The longer of a tracked carrier's two drive axles runs from the gearbox to the right-hand sprocket, inside a tube.

The datum is the inner face of the wheel bearing (45 × 85 × 19 mm); the axle must give that face a shoulder. Outward from it follow the bearing to 19 mm, a seal sleeve with 45 mm bore to 41 mm, and the sprocket's hub to 92 mm. These are pushed on from outside and clamped endwise.

Inward, the last gear grips the axle from 513 to 553 mm; its neck is 60 mm outside. The way through the tube is 53 mm at its narrowest, from 22 mm inward. An oil plug reaches to 25.4 mm from the centre, 148 mm in.

The torque is 1,400 N m, either way. The track pulls with 15 kN, 75 mm outward. No oil may reach the sprocket. 300 a year.

Both ends carry the same spline, 28 teeth of module 1.5 and 40 mm long, so one hob cuts both. Its tips are turned to 44.8 mm, so that the 45 mm bearing and sleeve slide over it.

The necks where the hob runs out are 38 mm. There 1,400 N m gives 130 MPa in shear, and the track's pull adds about 114 MPa of bending at the outer one. I use 42CrMo4, turned, hobbed, induction hardened and ground, because this load reverses with every turn.

A sharp inside corner at the outer neck can treble the 114 MPa. So each neck has a 2 mm radius at both ends, which brings the peak there down to about 210 MPa; beside the teeth the hob runs on through it. The other steps have 1 mm, which the bearing's own rounded corner clears, but the step from 50 to 46 mm has 0.8 mm, because its chamfer leaves only 1 mm of face. The floor of the O-ring's groove has 0.4 mm. That leaves the groove as the worst spot: the track's pull, 48 mm away, bends its 42 mm core with 99 MPa, and so small a radius still trebles that to about 300 MPa. At this thickness the steel bears about 400 MPa reversed, even without its hardened skin.

A 55 mm collar is the bearing's shoulder. It stays outside the 53 mm passage. Inward of it the shaft is 50 mm, then 46 mm, which clears the oil plug by 2.4 mm; at 50 mm it would be 0.4.

A groove under the sleeve takes an O-ring that keeps oil from the sprocket. The axle ends at 90 mm, 2 mm inside the hub's face, so a washer and an M16 bolt clamp the whole stack. It is 643 mm long.

CAD program (FreeCAD, mm):

```python
"""Long half-axle."""

import math

import FreeCAD as App
import Part
from FreeCAD import Vector

SIDES = (-1, 1)
ORIGIN = Vector(0, 0, 0)
UP = Vector(0, 0, 1)
PITCHES = {8: 1.25, 10: 1.5, 12: 1.75, 16: 2, 20: 2.5}  # ISO coarse threads


def polar(radius, angle):
    return Vector(radius * math.cos(math.radians(angle)), radius * math.sin(math.radians(angle)), 0)


def chamfered(points):
    """Turning outline (diameter, z) from corners (diameter, z) or (diameter, z, chamfer)."""
    outline = []
    for before, (d, z, *size), after in zip(points[-1:] + points[:-1], points, points[1:] + points[:1]):
        if not size or not size[0]:
            outline.append((d, z))
            continue
        for other in (before, after):
            share = size[0] / math.hypot((other[0] - d) / 2, other[1] - z)
            outline.append((d + (other[0] - d) * share, z + (other[1] - z) * share))
    return outline


def stepped(outside, lead=0.5):
    """Turning outline of (diameter, to z) steps; ends and steps that lead in are chamfered, grooves stay sharp."""
    spans = [(d, z0, z1) for (d, z1), z0 in zip(outside, [0] + [z for _, z in outside])]
    points = []
    for k, (d, z0, z1) in enumerate(spans):
        for z, j in ((z0, k - 1), (z1, k + 1)):
            at_end = j in (-1, len(spans))
            leads = at_end or (d - spans[j][0] >= 3 * lead and spans[j][2] - spans[j][1] > 4)
            points.append((d, z, lead if leads and z1 - z0 > 2.5 * lead else 0))
    return chamfered(points + [(0, outside[-1][1]), (0, 0)])


def section(outline, corners=()):
    """Half section of a turned piece, to revolve about Z; square corners (diameter, z, radius) are rounded."""
    points = [Vector(d / 2, 0, z) for d, z in outline]
    edges, last = [], points[-1]
    for before, point, after in zip(points[-1:] + points[:-1], points, points[1:] + points[:1]):
        radius = next((r for d, z, r in corners if (point - Vector(d / 2, 0, z)).Length < 0.01), 0)
        if not radius:
            edges.append(Part.LineSegment(last, point).toShape())
            last = point
            continue
        back, on = (before - point).normalize(), (after - point).normalize()
        start, end = point + back * radius, point + on * radius
        middle = point + (back + on) * (radius * (1 - math.sqrt(0.5)))
        edges.append(Part.LineSegment(last, start).toShape())
        edges.append(Part.Arc(start, middle, end).toShape())
        last = end
    return Part.Face(Part.Wire(edges))


def drill_point(d):
    return d / 2 / math.tan(math.radians(59))


def tap_drill(size):
    return round(size - PITCHES[size] + 0.01, 1)


def drill_depth(size, depth):
    return depth + 3 * PITCHES[size]


def tapped(size, depth):
    """A blind tapped hole up from z = 0, with its tap drill and point."""
    core, floor = tap_drill(size), drill_depth(size, depth)
    half = section([(0, 0), (size, 0), (size, depth), (core, depth), (core, floor), (0, floor + drill_point(core))])
    return half.revolve(ORIGIN, UP, 360)


PRESSURE_ANGLE = 20
AXLE_SPLINE = (1.5, 28, 0)


def tip_d(teeth):
    return teeth[0] * (teeth[1] + 2 + 2 * teeth[2])


def root_d(teeth):
    return teeth[0] * (teeth[1] - 2.5 + 2 * teeth[2])


def half_tooth(teeth, radius, thinner):
    """Half the angle that an involute tooth spans at this radius."""
    module, count, shift = teeth
    alpha, pitch_r = math.radians(PRESSURE_ANGLE), module * count / 2
    roll = math.acos(min(1, pitch_r * math.cos(alpha) / radius))
    thick = module * (math.pi / 2 + 2 * shift * math.tan(alpha)) - thinner
    return math.degrees(thick / (2 * pitch_r) + math.tan(alpha) - alpha - math.tan(roll) + roll)


def spline(points):
    curve = Part.BSplineCurve()
    curve.interpolate(points)
    return curve.toShape()


def tooth_gaps(teeth, z, backlash):
    """What the hob takes from a blank; a tooth stands on +X."""
    module, count, _ = teeth
    root, rim = root_d(teeth) / 2, tip_d(teeth) / 2 + 0.1 * module
    foot = max(root, module * count / 2 * math.cos(math.radians(PRESSURE_ANGLE)))
    radii = [foot + (rim - foot) * t for t in (0, 0.1, 0.3, 0.6, 1)]
    first = [polar(r, half_tooth(teeth, r, backlash)) for r in radii]
    second = [polar(r, 360 / count - half_tooth(teeth, r, backlash)) for r in radii]
    low = half_tooth(teeth, foot, backlash)
    feet = [polar(root, low), polar(root, 360 / count - low)]

    pitch = [Part.LineSegment(Vector(first[-1].x, -first[-1].y, 0), first[-1]).toShape(), spline(first[::-1])]
    if foot > root:
        pitch.append(Part.LineSegment(first[0], feet[0]).toShape())
    pitch.append(Part.Arc(feet[0], polar(root, 180 / count), feet[1]).toShape())
    if foot > root:
        pitch.append(Part.LineSegment(feet[1], second[0]).toShape())
    pitch.append(spline(second))

    toothed = Part.Face(Part.Wire([edge.rotated(ORIGIN, UP, 360 * k / count) for k in range(count) for edge in pitch]))
    disc = Part.Face(Part.Wire([Part.makeCircle(rim + module)]))
    return disc.cut(toothed).Faces[0].translated(Vector(0, 0, z))


B6209 = (45, 85, 19)
BOX_X = -135
O_RING_W = 2.7
AXLE_BEARING_AT = 500
AXLE_O_RING = (42, 527)  # bore, place: keeps the oil out of the sprocket's spline
HALF_AXLE_FROM, HALF_AXLE_END, HALF_AXLE_D, AXLE_SPLINE_D, SPLINE_L, RUN_OUT, AXLE_THREAD = 82, 590, 50, 44.8, 40, 16, (16, 34)
AXLE_COLLAR = (55, 18)  # the wheel bearing's abutment: diameter, length
NECK_R, STEP_R, LOW_STEP_R, GROOVE_R = 2, 1, 0.8, 0.4  # inside corners, against fatigue; the low step's chamfer leaves 1 mm of face
HALF_AXLE_L = {s: HALF_AXLE_END - s * BOX_X - HALF_AXLE_FROM for s in SIDES}


def half_axle_outline(side):
    """From the sprocket's end inward."""
    length, neck, groove, shoulder = HALF_AXLE_L[side], 38, HALF_AXLE_END - AXLE_O_RING[1], HALF_AXLE_END - AXLE_BEARING_AT
    return stepped([(AXLE_SPLINE_D, SPLINE_L), (neck, SPLINE_L + RUN_OUT), (B6209[0], groove - O_RING_W / 2), (AXLE_O_RING[0], groove + O_RING_W / 2), (B6209[0], shoulder),
                    (AXLE_COLLAR[0], shoulder + AXLE_COLLAR[1]), (HALF_AXLE_D, shoulder + 60), (46, length - SPLINE_L - RUN_OUT), (neck, length - SPLINE_L), (AXLE_SPLINE_D, length)], lead=1)  # slimmer where it passes the oil plug


def half_axle_corners(side):
    """The outline's inside corners: diameter, z, radius."""
    length, neck, groove, shoulder = HALF_AXLE_L[side], 38, HALF_AXLE_END - AXLE_O_RING[1], HALF_AXLE_END - AXLE_BEARING_AT
    return [*[(neck, z, NECK_R) for end in (SPLINE_L, SPLINE_L + RUN_OUT) for z in (end, length - end)],
            *[(AXLE_O_RING[0], groove + s * O_RING_W / 2, GROOVE_R) for s in SIDES],
            (B6209[0], shoulder, STEP_R), (HALF_AXLE_D, shoulder + AXLE_COLLAR[1], STEP_R), (46, shoulder + 60, LOW_STEP_R)]


side = 1

axle = section(half_axle_outline(side), half_axle_corners(side)).revolve(ORIGIN, UP, 360)
axle = axle.rotated(ORIGIN, UP, 180 / AXLE_SPLINE[1])  # the seam falls in a gap, not across a tooth
for start in (0, HALF_AXLE_L[side] - SPLINE_L - NECK_R):  # the hob runs on through the neck's radius
    axle = axle.cut(tooth_gaps(AXLE_SPLINE, start, 0).extrude(Vector(0, 0, SPLINE_L + NECK_R)))
axle = axle.cut(tapped(*AXLE_THREAD))

result = axle
Part.show(result)
```
